- Needed: 240 a year, for the last reduction before a mower's driven wheel.
- Datum: the gear's inner face is Z 0, with Z toward the wheel.
- Pinion: 12 teeth, module 0.8, 20°, profile shift +0.3, hardened, Z −0.5 to 19, centre distance 46 mm. The ratio must be close to 8.6:1.
- Shaft: 28 mm seat with press fit and an 8 mm key; a 32 mm collar stops the gear at Z 14.
- Room: radius 43 mm, from Z −1 to 19. A fixed bearing collar, 56 mm in diameter, reaches in from the wheel side to Z 15.
- Torque: 20 N m rated, 45 N m peak, both directions, 110 rpm.
- Runs in grease, sealed from outside.

With 12 teeth on the pinion and 46 mm between centres, the gear gets 103 teeth, for 8.58:1. Its shift of −0.3 balances the pinion's. Over the tips it measures 83.5 mm, inside the 86 mm room.

Peak tooth force is 45/0.0412 = 1.1 kN. With teeth 18 mm wide I estimate a flank pressure of 760 MPa at rated torque and 1130 at peak. That is too much for soft steel over a long life, so the gear is 16MnCr5, hobbed soft and then case-hardened.

The rim is wider than the hub. A 70 mm recess, 4 mm deep, brings the middle down to 14 mm, so the fixed collar reaches inside the rim with 1 mm to spare. That shortens the whole drive. Six 14 mm holes on a 27 mm radius take out about 100 g. The 28 mm bore is ground after hardening for its press fit, and has a broached keyway 3.3 mm deep.

The part in build123d (millimetres):

```python
"""Wheel gear."""

import math
from build123d import *

LEAD_IN = 0.5


def polar(radius, angle, centre=(0, 0)):
    return centre[0] + radius * math.cos(math.radians(angle)), centre[1] + radius * math.sin(math.radians(angle))


MODULE = 0.8
GEAR_TEETH = 103
SHIFT = 0.3
BACKLASH = 0.04
GEAR_W = 18
GEAR_HOLE_D = 14
GEAR_HOLES = [polar(27, a) for a in range(30, 390, 60)]
GEAR_BORE, GEAR_HUB, GEAR_RECESS_D = 28, 14, 70  # the wheel bearing reaches into the recess
GEAR_KEY = (8, 14, 4)
GEAR_KEYWAY = 3.3


def turned(*profile):
    """Half a round piece's section, as (radius, z) corners, for revolving about Z."""
    with BuildSketch(Plane.XZ) as section:
        Polygon(*profile, align=None)
    return section.sketch


def bore_section(d, mouth, floor):
    """A seat from its mouth to its floor, with a lead-in."""
    way = math.copysign(LEAD_IN, floor - mouth)
    return turned((0, mouth), (d / 2 + LEAD_IN, mouth), (d / 2, mouth + way), (d / 2, floor), (0, floor))


def spur_outline(teeth, shift):
    """Involute teeth of 20 degrees, the first on +X."""
    pressure = math.radians(20)
    pitch_r = MODULE * teeth / 2
    base, root, tip = pitch_r * math.cos(pressure), pitch_r + MODULE * (shift - 1.25), pitch_r + MODULE * (shift + 1)
    thick = MODULE * (math.pi / 2 + 2 * shift * math.tan(pressure)) - BACKLASH

    def half(r):
        roll = math.acos(min(base / r, 1))
        return math.degrees(thick / (2 * pitch_r) + math.tan(pressure) - pressure - math.tan(roll) + roll)

    low = max(base, root)
    radii, step = (low, (low + tip) / 2, tip), 360 / teeth
    with BuildSketch() as outline:
        with BuildLine():
            for a in (k * step for k in range(teeth)):
                for side in (-1, 1):
                    ThreePointArc(*[polar(r, a + side * half(r)) for r in radii])
                    if low > root:
                        Line(polar(root, a + side * half(low)), polar(low, a + side * half(low)))
                ThreePointArc(polar(tip, a - half(tip)), polar(tip, a), polar(tip, a + half(tip)))
                ThreePointArc(polar(root, a + half(low)), polar(root, a + step / 2), polar(root, a + step - half(low)))
        make_face()
    return outline.sketch


with BuildPart() as gear:
    extrude(spur_outline(GEAR_TEETH, -SHIFT), amount=GEAR_W, dir=(0, 0, 1))
    revolve(bore_section(GEAR_RECESS_D, GEAR_W, GEAR_HUB), Axis.Z, mode=Mode.SUBTRACT)
    revolve(bore_section(GEAR_BORE, GEAR_HUB, 0), Axis.Z, mode=Mode.SUBTRACT)
    with BuildSketch():
        Rectangle(GEAR_BORE / 2 + GEAR_KEYWAY, GEAR_KEY[0], align=(Align.MIN, Align.CENTER))
        with Locations(*GEAR_HOLES):
            Circle(GEAR_HOLE_D / 2)
    extrude(amount=GEAR_W, mode=Mode.SUBTRACT)

result = gear.part
```
